Two sliding bolts lock each folding arm of a drone; 4,800 a year. x runs outward along the travel from the arm's centre plane, y up from the finger pad's line. At rest the bolt bars a steel tongue at y 24.5, which has a barb for each bolt, out to x 9.2; 4 mm of travel must free it. The first barb starts at x 5 and is a 10° wedge, which takes up all play and stops the nose at x 6.5. The second is square and lies 1.5 mm behind its bolt, whose nose rests on a shoulder of the tongue at x 6.5. The tongue can pull 165 N, square to the bolt's face.

The bolt slides in a channel 3.3 mm deep: a strip from y 18.25 to 30.75, joined to a second from x 25.1 to 42.6 that reaches down to y -6.25. A fixed lip, x 13.8 to 17.8 and y 18.5 to 20.5, backs it. The bolt must get past this lip when fitted 3.5 mm inward. A 2.9 mm screw at x 33, y 0 ties it to the pad. A spring of 4 mm bore seats at x 49. Left and right should share one piece. It is often wet.

A flat profile does all of this, so the bolt is laser-cut from 3.04 mm stainless 304 and tumbled to slide freely. It has no bends, and turned over it serves the other side.

The head is 12 mm tall and its nose rests at x 6.5, which gives 2.7 mm of hold on the barb. After 4 mm of travel the nose is at 10.5, clear of the crest at 9.2. On the wedge, the tongue's pull also pushes the bolt outward, with up to 165 x tan 10° = 29 N. Friction must hold that, not the spring: without help from the back, the bolt's front needs a coefficient of 0.18 in its channel. So the front stays free of lubricant, and only the tongue and the bolt's back are wiped with dry PTFE. Wet, this grip is not sure; if the first bolt slips, the second stops the tongue after 1.5 mm, and its square barb needs no friction. A leg 9 mm wide drops to the pad's line, with a 3.1 mm hole for the screw.

A notch 4.5 mm wide and 2.5 high sits 3.5 mm outboard of the lip. It lets the bolt drop in during assembly; slid out to its place, the bolt has the lip behind it. The tail is at x 38, which leaves the spring 11 mm. A tang 2.4 mm wide guides the coil and ends at x 44.4, so it stays 0.6 mm short of the seat at full travel.

The model, in CadQuery:

```python
"""Catch bolt. Flat, as cut: x runs along its travel. The head bars the tongue, the leg reaches down to the pad, and the tang guides the spring."""

import cadquery as cq

CATCH_Z = -5
CATCH_TRAVEL = 4
CATCH_SPARE = 1.5
TONGUE_Z = 19.5
TONGUE_HALF = 5
BOLT_T = 3.04
BOLT_HALF = 6
BOLT_NOSE = TONGUE_HALF + CATCH_SPARE
BOLT_TAIL = 38
BOLT_LEG = 9
BOLT_HEAD = TONGUE_Z - CATCH_Z  # from the line of pad and spring up to that of the tongue
KEEPER_Y, KEEPER_W, KEEPER_H, KEEPER_PLAY, BOLT_ENTRY = 13.8, 4, 2, 0.25, 3.5
STEM_Y = 33
SPRING_SEAT = 49


def plate(points, thickness):
    """A plate with these corners; a third number rounds that corner."""
    body = cq.Workplane("XY").polyline([p[:2] for p in points]).close().extrude(thickness)
    for x, y, r in (p for p in points if len(p) == 3):
        body = body.edges(cq.selectors.NearestToPointSelector((x, y, thickness / 2))).fillet(r)
    return body


tang, tip, leg = 1.2, SPRING_SEAT - CATCH_TRAVEL - 0.6, BOLT_TAIL - BOLT_LEG
top, throat = BOLT_HEAD + BOLT_HALF, BOLT_HEAD - BOLT_HALF
near, far, roof = KEEPER_Y + BOLT_ENTRY - KEEPER_PLAY, KEEPER_Y + KEEPER_W + BOLT_ENTRY + KEEPER_PLAY, throat + KEEPER_H + 2 * KEEPER_PLAY
plan = [(leg, -BOLT_HALF, 1), (BOLT_TAIL, -BOLT_HALF, 1), (BOLT_TAIL, -tang), (tip, -tang, 1), (tip, tang, 1), (BOLT_TAIL, tang), (BOLT_TAIL, top, 1),
        (BOLT_NOSE, top, 1), (BOLT_NOSE, throat, 1), (near, throat), (near, roof, 1), (far, roof, 1), (far, throat), (leg, throat, 0.5)]

result = (
    plate(plan, BOLT_T)
    .faces(">Z")
    .workplane(origin=(STEM_Y, 0, 0))
    .hole(2 * 1.55)
)
```
